We need the duct that carries filtered air over a booth's ceiling, from the fan side to the far wall: 380 m³/h at about 470 Pa.

It lies on the roof's flat deck, a 1 mm stainless sheet. Datum: the deck's centre and top, x from the far wall toward the fan side.
- Air comes up through a port at x 360 to 570 and goes down through one at x -570 to -500. Both are 280 wide, centred on y 0.
- Nuts stand on the deck round both ports. The duct's walls must stay within a centred field of 1,161 x 311; nuts inside that field may lie in the duct.
- Stiffening ribs of the roof's cover hang down to 78 above the deck.
- A pressure switch, 54 across, sits on the duct's front side at x -465, 40 up. It needs a tapping of 5 and two M4 studs 68 apart, level with it.

The duct can't be opened after the roof is closed. 300 a year.

The deck is already a flat, tight sheet, so it can be the duct's floor. What is left is a tray, open side down: one blank of 1.0 stainless 304 with four folded walls. The corners are welded tight, and so is the foot of the walls to the deck, all round, since nobody can reseal them later.

It is 1,150 long and covers both ports with 4 to spare inside the end walls. It is 300 wide, round ports of 280, and its walls stay inside the outer nuts. I use nearly all the height, 75 of the 78. Inside, that gives 298 x 74, and 0.106 m³/s flows at 4.8 m/s. Its velocity pressure is 14 Pa, small beside 470.

The same height gives the pressure switch a flat wall to sit on, from 13 to 67 up. The wall has the 5 mm tapping, and two 4 mm holes for clinch studs, so no loose nut is needed inside.

CAD program (OpenSCAD, mm):

```openscad
// Cross duct.

$fn = 96;

T = 1;
FIT = 0.2;  // taken off each wall's length, half at each corner
DUCT_L = 1150;
DUCT_W = 300;
DUCT_H = 75;
AIR_X = -465;
AIR_Z = 40;
AIR_PITCH = 68;
AIR_TAP = 5;

function row(pitch, count) = [for (k = [0 : count - 1]) (k - (count - 1) / 2) * pitch];

AIR_STUDS = [for (x = row(AIR_PITCH, 2)) [x, 0]];

// A rectangle on y = 0 with its two lower corners rounded.
module trough(w, h, r) {
    hull() {
        for (x = [-1, 1])
            translate([x * (w / 2 - r), r])
                circle(r);
        translate([-w / 2, r])
            square([w, h - r]);
    }
}

// A channel along y with its web on z = 0 and its legs up; the inside radii are t.
module channel(length, w, h, t) {
    rotate([90, 0, 0])
        linear_extrude(length, center = true)
            difference() {
                trough(w, h, 2 * t);
                translate([0, t])
                    trough(w - 2 * t, h, t);
            }
}

// A pan on z = 0 with four walls folded up; they meet corner to corner, for welding, over a square relief.
module tray(l, w, h, t) {
    straight = h - 2 * t;
    channel(w - 4 * t, l, h, t);
    rotate([0, 0, 90])
        channel(l - 4 * t, w, h, t);
    for (x = row(l - t, 2))
        translate([x - t / 2, -(w - 2 * t - FIT) / 2, 2 * t])
            cube([t, w - 2 * t - FIT, straight]);
    for (y = row(w - t, 2))
        translate([-(l - 2 * t - FIT) / 2, y - t / 2, 2 * t])
            cube([l - 2 * t - FIT, t, straight]);
}

// Cutters for round holes through the sheet that lies at z = 0.
module pierce(points, d, reach = 5) {
    for (p = points)
        translate(p)
            cylinder(h = 2 * reach, d = d, center = true);
}

difference() {
    tray(DUCT_L, DUCT_W, DUCT_H, T);
    // the duct is fitted upside down
    translate([-AIR_X, -DUCT_W / 2, DUCT_H - AIR_Z])
        rotate([90, 0, 0]) {
            pierce([[0, 0]], AIR_TAP);
            pierce(AIR_STUDS, 4);  // clinch studs M4
        }
}
```
